Below the shoulder joint of a desktop robot, the hollow turret is open on the side where the arm swings, and this cover closes the front of that opening, indoors, 3,000 a year. From the shoulder axis (x forward, z up) the turret's rim is an arc of 30.8 mm radius about (-6.9, -13.5) up to z = -10, then a straight tangent that ends at (22.7, -1), with posts for 1.7 mm thread-forming screws at (2.3, -37.6) and (17.3, -22.5); a bearing boss 37.1 mm across on the axis passes through the rim's plane. Two 4.5 mm cable bundles come out at about (-11, -27) and (-6, -27) and need free room, the turret's round neck reaches x = -7 below z = -44.5 and x = -11.2 from there up to z = -32, and the arm sweeps past 6.5 mm outside the rim.

What remains between rim, boss and cables is a crescent, so that is the cover's shape. It carries no load beyond a finger's push. ABS, moulded in two plates, gives the outline and the sunk screw seats in one shot.

The outer edge follows the turret's rim, so the two meet flush. The inner edge clears the bearing boss by about 0.4 mm and passes nearly 3 mm under the cable bundles. At the rear end the edge is stepped, to stay clear of the neck's wider lower ring and of the dome above it.

The plate is 2 mm thick, and its outer edge is bevelled. Screw heads sit in recesses 1 mm deep and stand about 0.4 mm proud, which leaves 4 mm to the passing arm.

The part in build123d (millimetres):

```python
"""Turret cover. The shoulder axis runs along y through x = 29.7, z = 127; the turret's rim lies at y = -10, and the arm passes on the -y side."""

import math
from build123d import *

SHOULDER_X, SHOULDER_Z = 29.7, 127
DRAFT = 1
CLEAR = {1.6: 1.9, 1.7: 2, 2: 2.4, 2.2: 2.6, 2.9: 3.3, 3: 3.4}


def spot(axis, u, v, h):
    return Vector({"x": (h, u, v), "y": (u, h, v), "z": (u, v, h)}[axis])


def polar(radius, angle, about=(0, 0)):
    return about[0] + radius * math.cos(math.radians(angle)), about[1] + radius * math.sin(math.radians(angle))


def lean(depth, draft=DRAFT):
    """How far a drafted wall moves over that depth."""
    return abs(depth) * math.tan(math.radians(draft))


def wrapped(*circles):
    """An outline drawn anticlockwise round circles (u, v, r); a negative r is a hollow."""
    return lambda inset=0: [(u, v, r - inset) for u, v, r in circles]


def cornered(*points):
    """An outline through corners (u, v) or (u, v, radius)."""
    area = sum(a[0] * b[1] - a[1] * b[0] for a, b in zip(points, points[1:] + points[:1]))
    points = points if area > 0 else points[::-1]

    def circles(inset=0):
        found = []
        for before, corner, after in zip(points[-1:] + points[:-1], points, points[1:] + points[:1]):
            a, b = (Vector(*corner[:2]) - Vector(*before[:2])).normalized(), (Vector(*after[:2]) - Vector(*corner[:2])).normalized()
            turn = math.copysign(1, a.cross(b).Z)
            r = turn * max(corner[2] - turn * inset, 0.2) if len(corner) > 2 else 0
            centre = Vector(*corner[:2]) + Vector(-a.Y - b.Y, a.X + b.X) * ((inset + r) / (1 + a.dot(b)))
            found.append((centre.X, centre.Y, r))
        return found

    return circles


def trace(axis, outline, h, inset=0):
    """The outline at height h: for each line or arc its points, its edge and its centre."""
    circles, ways, found = outline(inset), [], []
    for (u0, v0, r0), (u1, v1, r1) in zip(circles, circles[1:] + circles[:1]):
        ways.append(math.atan2(v1 - v0, u1 - u0) - math.asin((r1 - r0) / math.hypot(u1 - u0, v1 - v0)))
    on = lambda c, way: spot(axis, c[0] + c[2] * math.sin(way), c[1] - c[2] * math.cos(way), h)
    for circle, following, come, go in zip(circles, circles[1:] + circles[:1], ways[-1:] + ways[:-1], ways):
        if circle[2]:
            middle = come + (go - come) % math.copysign(math.tau, circle[2]) / 2
            points = on(circle, come), on(circle, middle), on(circle, go)
            found.append((points, Edge.make_three_point_arc(*points), spot(axis, *circle[:2], 0)))
        points = on(circle, go), on(following, go)
        found.append((points, Edge.make_line(*points), None))
    return found


def sketch(axis, outline, h=0, inset=0):
    return Face(Wire([edge for _, edge, _ in trace(axis, outline, h, inset)]))


def tiers(axis, outline, *levels):
    """The outline extruded through levels (h, inset): drafted walls, facets and crowns."""
    rings = [trace(axis, outline, *level) for level in levels]
    faces = [sketch(axis, outline, *levels[0]), sketch(axis, outline, *levels[-1])]
    for low, high in zip(rings, rings[1:]):
        for (a, edge_a, centre_a), (b, edge_b, centre_b) in zip(low, high):
            if centre_a is None:
                faces.append(Face(Wire.make_polygon([*a, *b[::-1]])))
            elif (centre_a - centre_b).length < 1e-6:
                first, second = (p - centre_a for p in a[:2])
                up = spot(axis, 0, 0, 1)
                half = (first - up * first.dot(up)).get_signed_angle(second - up * second.dot(up), up)
                faces.append(Face.revolve(Edge.make_line(a[0], b[0]), 2 * abs(half), Axis(centre_a, up * math.copysign(1, half))))
            else:
                faces.append(Face.make_surface_from_curves(edge_a, edge_b))
    return Solid(Shell(faces))


def slab(axis, outline, h0, h1, draft=0, inset=0):
    """The outline extruded from h0 to h1; a positive draft narrows it toward h1."""
    if not draft:
        return Solid.extrude(sketch(axis, outline, h0, inset), spot(axis, 0, 0, h1 - h0))
    return tiers(axis, outline, (h0, inset), (h1, inset + lean(h1 - h0, draft)))


def turned(axis, at, *profile):
    """A profile of corners (r, h) or (r, h, radius), revolved about the axis through at."""
    plane = Plane(origin=spot(axis, *at, 0), x_dir=spot(axis, 0, -1, 0), z_dir=spot(axis, 0, 0, 1))
    return Solid.revolve(plane * sketch("y", cornered(*profile)), 360, Axis(plane.origin, plane.z_dir))


def rod(axis, at, d, h0, h1, draft=0):
    """A round boss or hole, d across at h0; a positive draft narrows it toward h1."""
    return turned(axis, at, (0, h0), (d / 2, h0), (d / 2 - lean(h1 - h0, draft), h1), (0, h1))


def cut(*tools):
    add(list(tools), mode=Mode.SUBTRACT)


def keep(tool):
    add(tool, mode=Mode.INTERSECT)


BOSS_D = 38
SHOULDER = (SHOULDER_X, SHOULDER_Z)
CRADLE_Y, CRADLE_TOP, CRESCENT_T, CRESCENT_SUNK = -10, 126, 2, 1
EGG_CENTRE = (22.8, 113.5)
EGG = wrapped((*EGG_CENTRE, 31), (*SHOULDER, 22.6), (11, 86, 3.8))
CRADLE_ZONE = cornered((23.6, 70), (60, 70), (60, CRADLE_TOP), (44, CRADLE_TOP), (40, 107, 8), (34, 96, 6), (19.8, 94), (19.8, 90), (23.6, 85))
CRESCENT_ANGLES = (-69, -20.5)
CRESCENT_SCREWS = [polar(25.8, a, EGG_CENTRE) for a in CRESCENT_ANGLES]

with BuildPart() as cover:
    add(tiers("y", EGG, (CRADLE_Y, 0.2), (CRADLE_Y - CRESCENT_T + 0.6, 0.25), (CRADLE_Y - CRESCENT_T, 0.8)))
    keep(slab("y", CRADLE_ZONE, -20, 0))
    cut(rod("y", SHOULDER, BOSS_D, -20, 0), *[rod("y", p, d, -20, y) for p in CRESCENT_SCREWS for d, y in ((CLEAR[1.7], 0), (3.5, CRADLE_Y - CRESCENT_T + CRESCENT_SUNK))])

result = cover.part
```
